Ball nut body, 3,000 a year. Screw axis Z, z = 0 at mid-length.

The screw is right-hand, 20 mm lead, 19 outside, 16.7 root, with 3.5 mm balls in one 1.74-turn circuit. The slide has a 38 H7 bore and five M6 threads on a 50 circle, at 60 degree steps, sixth place empty. Thrust reaches 12.1 kN either way.

At the top a moulded ball guide fills x 7 to 12, y -1.3 to 14, z 14 to 22.8. It takes balls at (10.1, 0, 17.35) and sends them down at (10.1, 11.1). The same guide, turned over, meets that line from below. A 28 x 1.2 bore circlip holds each guide, under a 28 mm wiper beaded to 29.2 at z 25 to 26.3.

A stocked M5 x 16 cap screw must take out ball play. Grease enters by M6 x 1. Limits: 65 long, 70 across. We can cut helices only in soft steel.

The track must be hard, yet it can only be cut soft. I use nitriding steel 31CrMoV9, turned from bar, because nitriding needs no quench that would distort a finished helix. The groove runs out at both ends for the threading tool.

To let the M5 screw take out play, the body is slit lengthwise: 2.5 mm wide outside, 0.4 mm at the track so balls can cross. The groove is eased there and before both exits.

The 20 mm flange leaves 5 mm of steel each side of the screw's 10 mm counterbore, and 63 mm diameter covers its head. The spigot is 37.96 mm for the H7 bore, with a relief groove so that it and the flange face can be ground.

A 4 mm return bore joins the two guide pockets, 1 mm clear of the groove. Each end recess has one groove for the circlip and one for the wiper's bead. The grease passage opens beside the track, off the balls' path.

The model, in build123d:

```python
"""Body."""

from math import acos, atan, atan2, ceil, cos, degrees, hypot, pi, radians, sin, tan
from build123d import *

LEAD = 20
ROOT_D = 16.7
BALL_D = 3.5
TRACK_R = (ROOT_D + BALL_D) / 2
LEAD_ANGLE = degrees(atan(LEAD / (2 * pi * TRACK_R)))
LENGTH = 57
FLANGE_D, FLANGE_T = 63, 20
SPIGOT_D = 37.96  # ISO 286 38 f9, for a housing bore 38 H7; ground with the slit drawn in, so that it holds once the preload is set
TAIL_D = 38
END_Z, FLANGE_Z = LENGTH / 2, FLANGE_T / 2
END_CHAMFER, FACE_CHAMFER, BACK_CHAMFER = 0.8, 0.5, 1
TAIL_ROOT_R = 0.8
RELIEF_R, RELIEF_IN, RELIEF_DOWN = 1.5, 0.3, 0.1  # run-out for the grinding wheel, in spigot and flange face
RELIEF_AT = (SPIGOT_D / 2 - RELIEF_IN + RELIEF_R, FLANGE_Z - RELIEF_DOWN + RELIEF_R)
BOLT_D, BOLT_SINK, BOLT_CIRCLE = 6.6, 7.2, 50  # ISO 273 clearance holes for M6
BOLT_FIRST, BOLT_STEP = 71, 60
BOLT_COUNT = 5
DIMPLE_D, DIMPLE_R, DIMPLE_ANGLE = 1.2, 16.5, 102
SLIT_W = 2.5
SLIT_FLOOR, KERF = 13, 0.4  # the slit narrows where the balls roll across it
BORE_D = 21
ARCH_R, CONTACT_ANGLE, ARCH_FROM, ARCH_TO = 1.82, 45, 16, 70  # reaches far enough along both flanks to bear the static load
BALL_PLAY = 0.01  # on each flank; the balls' size group is chosen to give it
APEX_R, APEX_W = 12, 0.8  # keeps the balls off the groove's floor, and carries grease
ARCH_OFFSET = ARCH_R - BALL_D / 2 - BALL_PLAY
ARCH_IN, ARCH_ASIDE = ARCH_OFFSET * cos(radians(CONTACT_ANGLE)), ARCH_OFFSET * sin(radians(CONTACT_ANGLE))
KERF_EASE = [(2, 0.07), (8, 0)]  # to both sides of the kerf
END_EASE = [(3, 0.25), (7, 0.06), (13, 0)]  # before each exit
RETURN_R = 15
CHANNEL_D = 3.8
RETURN_D = 4
RETURN_ANGLE = degrees(acos(TRACK_R / RETURN_R))
RETURN_Y = RETURN_R * sin(radians(RETURN_ANGLE))
POCKET_W, POCKET_END = 5, 14
POCKET_START = -1.5  # the upper pocket reaches across the kerf, so that no fin stands between them
POCKET_X = TRACK_R + CHANNEL_D / 2 - POCKET_W / 2
POCKET_Z, POCKET_R = 14, 0.5
RECESS_D, RECESS_CHAMFER = 28, 0.6
RECESS_Z, GROOVE_D, GROOVE_W, GROOVE_LAND = 22.8, 29.4, 1.3, 0.9
GROOVES_Z = (RECESS_Z, RECESS_Z + GROOVE_W + GROOVE_LAND)
ADJUST_D = 5
ADJUST_PITCH = 0.8
ADJUST_X, SEAT_Y, COUNTERBORE_D, CLEAR_D = 23, 7, 10, 5.5
MOUTH_Y = 13  # from here the counterbore is open to the rim, which leaves no feather edge
ADJUST_TAPPED, ADJUST_DRILLED = 18, 20.5  # depths from the seat
PORT_D, PORT_PITCH, PORT_SINK = 6, 1, 8
PORT_TAPPED, PORT_DRILLED = 9, 12
PORT_ANGLE = BOLT_FIRST + BOLT_STEP / 2
PASSAGE_D, PASSAGE_L, PASSAGE_DROP = 1.6, 22, 1  # below the port's middle, it opens beside the raceway, where no ball rolls
FLIP = Rot(0, 0, 2 * RETURN_ANGLE) * Rot(180, 0, 0)  # from the upper end to the lower
SEAT = Plane(Pos(ADJUST_X, SEAT_Y) * Rot(-90, 0, 0))
PORT = Plane(Rot(0, 0, PORT_ANGLE) * Pos(FLANGE_D / 2, 0) * Rot(0, 90, 0))
PASSAGE = Plane(Pos(0, 0, -PASSAGE_DROP) * PORT.location)
OUTWARD = (Align.MIN, Align.CENTER, Align.CENTER)


def pocket_outline(tight=0, start=POCKET_START):
    with BuildSketch() as outline:
        with Locations((POCKET_X, (start + POCKET_END) / 2)):
            SlotOverall(POCKET_END - start + 2 * tight, POCKET_W + 2 * tight, rotation=90)
    return outline.sketch


def pocket_block(top, tight=0, start=POCKET_START):
    with BuildPart() as block:
        with BuildSketch(Plane.XY.offset(POCKET_Z)):
            add(pocket_outline(tight, start))
        extrude(amount=top - POCKET_Z)
        fillet(block.edges().group_by(Axis.Z)[0], POCKET_R + 2 * tight)
    return block.part


def flank(angle):
    """A point of the arch, at that angle from its apex: its radius, and how far along the axis it lies from the middle."""
    out, aside = ARCH_R * cos(radians(angle)) - ARCH_IN, ARCH_R * sin(radians(angle)) - ARCH_ASIDE
    x, y = TRACK_R + out, aside * sin(radians(LEAD_ANGLE))
    return hypot(x, y), aside * cos(radians(LEAD_ANGLE)) + atan2(y, x) * LEAD / (2 * pi)


def raceway_stations():
    """From the spigot end to the tail: degrees from the raceway's middle, and the groove's extra depth there."""
    end = [(360 * (RECESS_Z + BALL_D) / LEAD, END_EASE[0][1]), *[(360 - RETURN_ANGLE - before, ease) for before, ease in END_EASE]]
    kerf = [(side * away - RETURN_ANGLE, ease) for away, ease in KERF_EASE for side in (1, -1)]
    return sorted([*end, *kerf, *[(-angle, ease) for angle, ease in end]], reverse=True)


def raceway_stretches():
    """The groove from each station to the next."""
    arch = [flank(angle) for angle in (ARCH_FROM, CONTACT_ANGLE, ARCH_TO)]
    mouth = (TRACK_R, arch[2][1] + (arch[2][0] - TRACK_R) / tan(radians(ARCH_TO)))
    with BuildSketch(Plane.XZ) as section:
        with BuildLine():
            for side in (1, -1):
                foot, contact, top, edge = [(r, side * z) for r, z in (*arch, mouth)]
                Line((APEX_R, side * APEX_W / 2), foot)
                ThreePointArc(foot, contact, top)
                Line(top, edge)
            Line((APEX_R, APEX_W / 2), (APEX_R, -APEX_W / 2))
            Line(mouth, edge)
        make_face()
    stations, stretches = raceway_stations(), []
    for (start, ease), (end, next_ease) in zip(stations, stations[1:]):
        steps = max(ceil((start - end) / 10), 3)
        places = [(start + (end - start) * n / steps, ease + (next_ease - ease) * n / steps) for n in range(steps + 1)]
        with BuildPart() as stretch:
            loft([Rot(0, 0, RETURN_ANGLE + angle) * Pos(out, 0, LEAD * angle / 360) * section.sketch.face() for angle, out in places])
        stretches.append(stretch.part)
    return stretches


bore, spigot, flange, tail, recess = BORE_D / 2, SPIGOT_D / 2, FLANGE_D / 2, TAIL_D / 2, RECESS_D / 2
raceway, pocket = raceway_stretches(), pocket_block(END_Z)
with BuildPart() as body:
    with BuildSketch(Plane.XZ) as section:
        Polygon((bore, -END_Z), (tail, -END_Z), (tail, -FLANGE_Z), (flange, -FLANGE_Z),
                (flange, FLANGE_Z), (spigot, FLANGE_Z), (spigot, END_Z), (bore, END_Z), align=None)
        with Locations((0, END_Z), (0, -END_Z)):
            Rectangle(RECESS_D, 2 * (END_Z - RECESS_Z), mode=Mode.SUBTRACT)
        with Locations(*[(0, side * (z + GROOVE_W / 2)) for z in GROOVES_Z for side in (1, -1)]):
            Rectangle(GROOVE_D, GROOVE_W, mode=Mode.SUBTRACT)

        def corners(*points):
            return [section.vertices().sort_by_distance(point)[0] for point in points]

        chamfer(corners((spigot, END_Z), (tail, -END_Z)), END_CHAMFER)
        chamfer(corners((recess, END_Z), (recess, -END_Z)), RECESS_CHAMFER)
        chamfer(corners((flange, FLANGE_Z)), FACE_CHAMFER)
        chamfer(corners((flange, -FLANGE_Z)), BACK_CHAMFER)
        fillet(corners((tail, -FLANGE_Z)), TAIL_ROOT_R)
        fillet(corners((spigot, FLANGE_Z)), RELIEF_R)
        with Locations(RELIEF_AT):
            Circle(RELIEF_R, mode=Mode.SUBTRACT)
    revolve(axis=Axis.Z)

    # Raceway, deflector pockets and return bore
    for stretch in raceway:
        add(stretch, mode=Mode.SUBTRACT)
    with Locations(Pos(), FLIP):
        add(pocket, mode=Mode.SUBTRACT)
    with Locations((TRACK_R, RETURN_Y)):
        Cylinder(RETURN_D / 2, LENGTH, mode=Mode.SUBTRACT)

    # Bolt holes and dimple
    with PolarLocations(BOLT_CIRCLE / 2, BOLT_COUNT, BOLT_FIRST, BOLT_COUNT * BOLT_STEP):
        with Locations(Plane.XY.offset(FLANGE_Z), -Plane.XY.offset(-FLANGE_Z)):
            CounterSinkHole(BOLT_D / 2, BOLT_SINK / 2, FLANGE_Z, counter_sink_angle=90)
    with Locations(Rot(0, 0, DIMPLE_ANGLE) * Pos(DIMPLE_R, 0, END_Z)):
        Cone(0, DIMPLE_D / 2, DIMPLE_D / 2, align=(Align.CENTER, Align.CENTER, Align.MAX), mode=Mode.SUBTRACT)

    # Slit, and the adjusting screw's hole across it
    Box(flange, KERF, LENGTH, align=OUTWARD, mode=Mode.SUBTRACT)
    with Locations((SLIT_FLOOR, 0)):
        Box(flange, SLIT_W, LENGTH, align=OUTWARD, mode=Mode.SUBTRACT)
    with BuildSketch(SEAT):
        Circle(COUNTERBORE_D / 2)
    extrude(amount=flange, mode=Mode.SUBTRACT)
    with BuildSketch(SEAT.offset(MOUTH_Y - SEAT_Y)):
        Rectangle(flange, COUNTERBORE_D, align=OUTWARD[:2])
    extrude(amount=flange, mode=Mode.SUBTRACT)
    with Locations(SEAT):
        Hole(CLEAR_D / 2, SEAT_Y)
        Hole(ADJUST_D / 2, ADJUST_TAPPED)
        Hole((ADJUST_D - ADJUST_PITCH) / 2, ADJUST_DRILLED)

    # Lubrication port
    with Locations(PORT):
        CounterSinkHole(PORT_D / 2, PORT_SINK / 2, PORT_TAPPED, counter_sink_angle=90)
        Hole((PORT_D - PORT_PITCH) / 2, PORT_DRILLED)
    with Locations(PASSAGE):
        Hole(PASSAGE_D / 2, PASSAGE_L)

result = body.part
```
